This cover closes a compressed-air regulator and carries its setting spring, adjusting screw and locking knob. Heights count from its joint face with the body.

- Body: 53 mm square overall, four M4 screws at ±18, ±20 mm. The face clamps a diaphragm rim from 35 to 44.4 mm diameter.
- Diaphragm plate, 31 mm across: stop it at 6.7 mm.
- Nut, hexagon 22 mm: guide it without turning from 28.5 to 44.4 mm.
- M8 screw: passes out at the top; its 16 mm thrust washer bears upward at 48.5 mm with 700 N.
- Knob: ten pointed radial ribs rest at 52 mm and lift 4 mm. Lock them within 6° of any angle. Two sprung barbs at 15.9 mm radius, 40 mm up, must hold both positions and keep the knob on. At rest the knob's bore is 35.5 mm at its mouth, 27.5 mm up, then 33.5 mm at 34 mm and 33.2 mm at 48 mm.
- Snap-in ring, bore 32.1 mm, 3.1 mm high, standing at 27.5 mm.
- Panel thread M42 × 1.5 between 11.5 and 23.5 mm.
- Relieved air must escape.
- 100,000 a year, indoors, 5 to 60 °C.

The hexagon, teeth and stops would be slow to machine 100,000 times a year, so the bonnet is die-cast in aluminium A380. The outside has to be more accurate: neck, grooves and M42 thread are turned. The bonnet is then painted.

The hexagonal chamber keys the nut and narrows upward by 2° of draft. Six ribs at 6.7 mm stop the diaphragm plate. The roof is 3.5 mm thick under the crown.

Thirty pointed teeth stand on the crown at 12° pitch, so a rib is never more than 6° from a gap. Below them are two detent grooves with a bead between. The upper groove ends in a square shoulder, which keeps the knob on.

The neck is thinnest, about 2.5 mm, where the ring's groove passes the hexagon's corners. The section there is about 320 mm², so 700 N gives 2.2 MPa. A 2.5 mm hole at the back vents the chamber.

The model, in CadQuery:

```python
"""Bonnet. The joint face with the body is at z = 20 (DECK_Z), so each z is 20 mm more than the brief's height."""

import math

import cadquery as cq

STOCK = 0.4  # left on castings for machining
DRAFT = 2  # die castings
BODY, FRONT_W, PAD_W, CORNER_R = 53, 45, 38, 4
DECK_Z = 20
CHAMBER_D = 35
RIM_H = 0.8
SCREW_X, SCREW_Y, SCREW_Z = 18, 20, 26.5
FLANGE_Z = 31.5
PANEL_M = 42
PANEL_Z = 43.5
RELIEF_D = 39.8
RELIEF_W = 2.65
NECK_D, RING_D, RING_H, SPIGOT_D = 34.5, 32, 3.3, 32.8
ROOF_Z, CROWN_Z, TOOTH_H, TEETH, HEX_AF, HEX_Z, VENT_D, VENT_Z = 68.5, 72, 3.3, 30, 22, 42.5, 2.5, 25
KNOB_Z = 47.5
LIFT, BARB_Z, BARB_R, DETENT_R, BEAD_R = 4, 60, 15.9, 15.75, 16.2  # knob detent
KEEPER_Z = BARB_Z + LIFT + (SPIGOT_D / 2 - BARB_R) / 2  # the shoulder that keeps the knob on
ADJUST_M = 8
DIAPHRAGM_Z = DECK_Z - RIM_H
DIAPHRAGM_T = 1
PLATE_H = 6
PLATE_Z = DIAPHRAGM_Z + DIAPHRAGM_T
RELIEF_LIFT = 0.5


def slope(height):
    return height * math.tan(math.radians(DRAFT))


def mirrored(half):
    """The corners of a shape that is symmetric about its v axis."""
    return [*half, *[(-u, v) for u, v in reversed(half) if u]]


def turned(*profile):
    """Revolves corners (radius, height) about the z axis."""
    return cq.Workplane("XZ").polyline(profile).close().revolve(360, (0, 0, 0), (0, 1, 0))


def groove(root_d, z, width, outer_d):
    return turned((root_d / 2, z), (outer_d / 2, z), (outer_d / 2, z + width), (root_d / 2, z + width))


SIDES = (1, -1)


def body_plan():
    half = [(FRONT_W / 2 - 0.3, -BODY / 2), (FRONT_W / 2, -PAD_W / 2), (BODY / 2, -PAD_W / 2)]
    points = mirrored(half + [(u, -v) for u, v in reversed(half)])
    inner = cq.selectors.BoxSelector(
        (-FRONT_W / 2 - 0.5, -PAD_W / 2 - 0.5, -1), (FRONT_W / 2 + 0.5, PAD_W / 2 + 0.5, 1)
    )
    return (
        cq.Sketch()
        .polygon([*points, points[0]])
        .vertices("<Y or >Y")
        .fillet(CORNER_R)
        .reset()
        .vertices(inner)
        .fillet(0.8)
        .reset()
    )


def bonnet_casting():
    top, stop = CROWN_Z + TOOTH_H, PLATE_Z + PLATE_H + RELIEF_LIFT
    body = (
        cq.Workplane("XY", origin=(0, 0, DECK_Z))
        .placeSketch(body_plan())
        .extrude(FLANGE_Z - DECK_Z, taper=1)
    )
    body = body.union(
        turned((0, FLANGE_Z), (PANEL_M / 2 + 0.5, FLANGE_Z), (PANEL_M / 2 + 0.25, PANEL_Z + STOCK), (NECK_D / 2 + STOCK, PANEL_Z + STOCK),
               (NECK_D / 2 + 0.3, KNOB_Z + STOCK), (SPIGOT_D / 2 + 0.7, KNOB_Z + STOCK), (SPIGOT_D / 2 + 0.3, 66), (15.3, 70), (15.1, top),
               (12.7, top), (12.5, CROWN_Z), (0, CROWN_Z))
    )

    # gaps between the lock teeth, whose points steer the knob's ribs in
    gap = mirrored([(0.7, CROWN_Z), (0.75, top - 1.5), (1.65, top)])
    cutter = cq.Workplane("YZ", origin=(12.1, 0, 0)).polyline(gap).close().extrude(3.5)
    for n in range(TEETH):
        body = body.cut(cutter.rotate((0, 0, 0), (0, 0, 1), n * 360 / TEETH))

    # spring chamber, and the hexagon that keys the adjusting nut
    shoulder = (CHAMBER_D / 2 - 0.7, 39)
    chamber = (
        cq.Sketch()
        .polygon([(0, DECK_Z), (CHAMBER_D / 2, DECK_Z), shoulder, (14.2, HEX_Z), (0, HEX_Z), (0, DECK_Z)])
        .vertices(cq.selectors.NearestToPointSelector((*shoulder, 0)))
        .fillet(3)
        .reset()
    )
    body = body.cut(cq.Workplane("XZ").placeSketch(chamber).revolve(360, (0, 0, 0), (0, 1, 0)))
    key_r = (HEX_AF / 2 + 0.1 + slope(ROOF_Z - HEX_Z)) / math.cos(math.pi / 6)
    corners = [(key_r * math.cos(n * math.pi / 3), key_r * math.sin(n * math.pi / 3)) for n in range(6)]
    key = cq.Sketch().polygon([*corners, corners[0]]).vertices().fillet(1).reset()
    body = body.cut(
        cq.Workplane("XY", origin=(0, 0, HEX_Z)).placeSketch(key).extrude(ROOF_Z - HEX_Z, taper=DRAFT)
    )

    # six ribs stop the diaphragm's plate
    widening = 2 * slope(HEX_Z - stop)
    rib = (
        cq.Workplane("XY", origin=(15.3, 0, stop))
        .rect(5, 2.5)
        .workplane(offset=HEX_Z - stop)
        .rect(5 + widening, 2.5 + widening)
        .loft(ruled=True)
    )
    for n in range(6):
        body = body.union(rib.rotate((0, 0, 0), (0, 0, 1), 30 + n * 60))

    adjust_r = (ADJUST_M + 0.5) / 2
    body = body.cut(
        turned((0, ROOF_Z), (adjust_r - slope(CROWN_Z - ROOF_Z), ROOF_Z), (adjust_r, CROWN_Z), (0, CROWN_Z))
    )

    # screw slots, widening towards the flange, and the screw holes below them
    narrowing = 2 * slope(FLANGE_Z - SCREW_Z)
    slots = (
        cq.Workplane("XY", origin=(0, 0, SCREW_Z))
        .rarray(2 * SCREW_X, 2 * (SCREW_Y + 5), 2, 2)
        .slot2D(20 - narrowing, 10 - narrowing, 90)
        .extrude(FLANGE_Z - SCREW_Z, taper=-DRAFT)
    )
    screws = (
        cq.Workplane("XY", origin=(0, 0, DECK_Z))
        .rarray(2 * SCREW_X, 2 * SCREW_Y, 2, 2)
        .circle(4.9 / 2)
        .extrude(SCREW_Z - DECK_Z, taper=DRAFT)
    )
    # blind pockets with draft and a rounded floor
    pockets = (
        cq.Workplane("XY", origin=(0, 0, DECK_Z))
        .pushPoints([(i * x, j * y) for i in SIDES for j in SIDES for x, y in ((22.4, 10.5), (8.8, 23))])
        .circle(4 / 2)
        .extrude(8, taper=DRAFT)
        .faces(">Z")
        .edges()
        .fillet(0.8)
    )
    return body.cut(slots).cut(screws).cut(pockets)


BONNET_PROFILE = [(SPIGOT_D / 2, 68), (SPIGOT_D / 2, KNOB_Z), (NECK_D / 2, KNOB_Z), (NECK_D / 2, PANEL_Z),
                  (PANEL_M / 2 - 2.5, PANEL_Z), (PANEL_M / 2, PANEL_Z - 2.5), (PANEL_M / 2, FLANGE_Z)]
DETENT_PROFILE = [(SPIGOT_D / 2, KEEPER_Z), (DETENT_R, KEEPER_Z), (DETENT_R, BARB_Z + LIFT - 1.1), (BEAD_R, BARB_Z + LIFT - 1.7),
                  (BEAD_R, BARB_Z + 0.8), (DETENT_R, BARB_Z), (DETENT_R, BARB_Z - 1.6), (SPIGOT_D / 2, BARB_Z - 2.4)]

vent = cq.Workplane("XZ", origin=(0, BODY / 2, VENT_Z)).circle(VENT_D / 2).extrude(11)

result = (
    bonnet_casting()
    .cut(turned(*BONNET_PROFILE, (PANEL_M / 2 + 1, FLANGE_Z), (PANEL_M / 2 + 1, 68)))
    .cut(turned(*DETENT_PROFILE))
    .cut(groove(RING_D, KNOB_Z, RING_H, NECK_D))
    .cut(groove(RELIEF_D, FLANGE_Z, RELIEF_W, PANEL_M + 2))
    .cut(vent)
)
```
